The rotor of a turbomolecular pump carries nine bladed discs on one steel hub. This is the disc for the three rows next to the inlet, where an open path for the gas matters more than compression. Heights are measured from the face on which the disc stands.

- It turns at 36,000 rpm, anticlockwise seen from the inlet above, and drives gas downward.
- The hub's seat is 26.08 mm across. The disc must still grip it at full speed and when warm.
- Discs are stacked face to face, 22 mm apart; the clamped faces are 44 mm across.
- Fixed vane rows fill the heights from 0 to 10 mm and, except above the top disc, from 22 mm up. Their vanes start at 108 mm diameter, on a ring that reaches in to 92 mm.
- The surrounding bore is 182 mm. Keep 1 mm clear of everything that stands still.
- High vacuum: no coating that gives off gas.
- 90 a year.

Speed decides the material. At 3,770 rad/s a blade pulls on its root with 2,810 x 3,770² x (0.090² - 0.054²) / 2 = 104 MPa. The bore is worse off. It is 26.00 mm and shrunk on a 26.08 mm seat, which stretches it by up to 71,000 x 0.08 / 26 = 218 MPa. 6061-T6 yields at about 276 MPa before heat and fatigue, so I use 7075-T6. The shrink has to be that large, because speed and warmth open the bore by an estimated 0.065 mm.

The disc is turned from both sides, and its 24 blades are milled on five axes. They are 10 mm high, 1.2 mm thick and stand at 40 degrees, upper edge leading, so they strike the gas downward. Across the blades the root gap is 7.9 mm, which admits a 7 mm ball cutter. It runs straight through each gap, whose floor is a flat 54 mm from the axis. Sharp corners at the roots are out of a ball's reach and would raise the stress just where the pull is greatest, so both sides of each root have the 3.5 mm radius that this cutter leaves. Seen along the axis, the radius closes the gap over about the first 2 mm of the blades' length; 3 mm out, about 1 mm is open, and more further out. To keep clear of the radius, the blades' edges are blunted to 0.3 mm only from 6.5 mm outward; nearer the root they are just deburred.

The hub is 22 mm long and so sets the stack's pitch. Balancing follows on the assembled rotor.

The part in build123d (millimetres):

```python
"""Inlet rotor disc."""

import math
from build123d import *

RIGHT = (1, 0, 0)
ROTOR_R = 90
BLADE_GAP = 1
BLADE_EDGE = 0.3
BLADE_ROOT = 3.5  # radius that the ball cutter leaves
HUB_R = 22
DISC_BORE = 26
CUT = Mode.SUBTRACT


class Inlet:
    """Sizes of the blade row."""
    high, angle, thick, root, blades = 10, 40, 1.2, 54, 24


def outline(points, plane=Plane.XZ):
    """A closed sketch through the points; a third number rounds that corner."""
    with BuildSketch(plane) as sketch:
        with BuildLine():
            Polyline(*[p[:2] for p in points], close=True)
        make_face()
        for u, v, radius in [p for p in points if len(p) == 3]:
            fillet(sketch.vertices().sort_by_distance((u, v, 0))[0], radius)
    return sketch.sketch


def turn(points, mode=Mode.ADD, arc=360):
    """Revolves a profile of (radius, z) about z."""
    revolve(outline(points), Axis.Z, arc, mode=mode)


def blade_edge(stage):
    """Seen from above: from a blade's middle to its blunt edge."""
    angle = math.radians(stage.angle)
    return (stage.high / 2 - BLADE_EDGE) / math.tan(angle) + stage.thick / math.sin(angle) / 2


def blade_gaps(stage, z, tip):
    """Cuts the gaps that leave flat blades, which lead with the upper edge when the disc turns anticlockwise."""
    angle, half, middle = math.radians(stage.angle), math.radians(180 / stage.blades), z + stage.high / 2
    # Two neighbouring blades' faces form a wedge, so the cutter runs straight between them
    flare, climb = math.asin(math.sin(angle) * math.sin(half)), math.atan(math.tan(angle) * math.cos(half))
    inner, outer = [r * math.tan(flare) - stage.thick / 2 / math.cos(flare) for r in (stage.root, tip)]
    across = Plane((0, 0, middle), x_dir=RIGHT, z_dir=(0, math.cos(climb), math.sin(climb)))
    section = outline([(stage.root, -inner, BLADE_ROOT), (tip, -outer), (tip, outer), (stage.root, inner, BLADE_ROOT)], across)
    gap = extrude(section, 2 * stage.high, both=True, mode=Mode.PRIVATE)
    # A slot along z blunts the blades' edges, and runs out before it meets the roots' radius
    start, full = stage.root + BLADE_ROOT, stage.root + BLADE_ROOT + 3
    near, far = [r * math.tan(half) - blade_edge(stage) / math.cos(half) for r in (full, tip)]
    plan = outline([(start, 0), (full, -near), (tip, -far), (tip, far), (full, near)], Plane.XY.offset(middle))
    slot = extrude(plan, stage.high, both=True, mode=Mode.PRIVATE)
    with Locations(*[Rot(Z=360 * k / stage.blades) for k in range(stage.blades)]):
        add(gap, mode=CUT)
        add(slot, mode=CUT)


stage = Inlet

row, length = stage.high + BLADE_GAP, 2 * (stage.high + BLADE_GAP)
with BuildPart() as disc:
    turn([(DISC_BORE / 2, 0), (HUB_R, 0), (HUB_R, row, 3), (ROTOR_R, row), (ROTOR_R, row + stage.high), (HUB_R, row + stage.high), (HUB_R, length),
          (DISC_BORE / 2, length)])
    blade_gaps(stage, row, ROTOR_R + 1)

result = disc.part
```
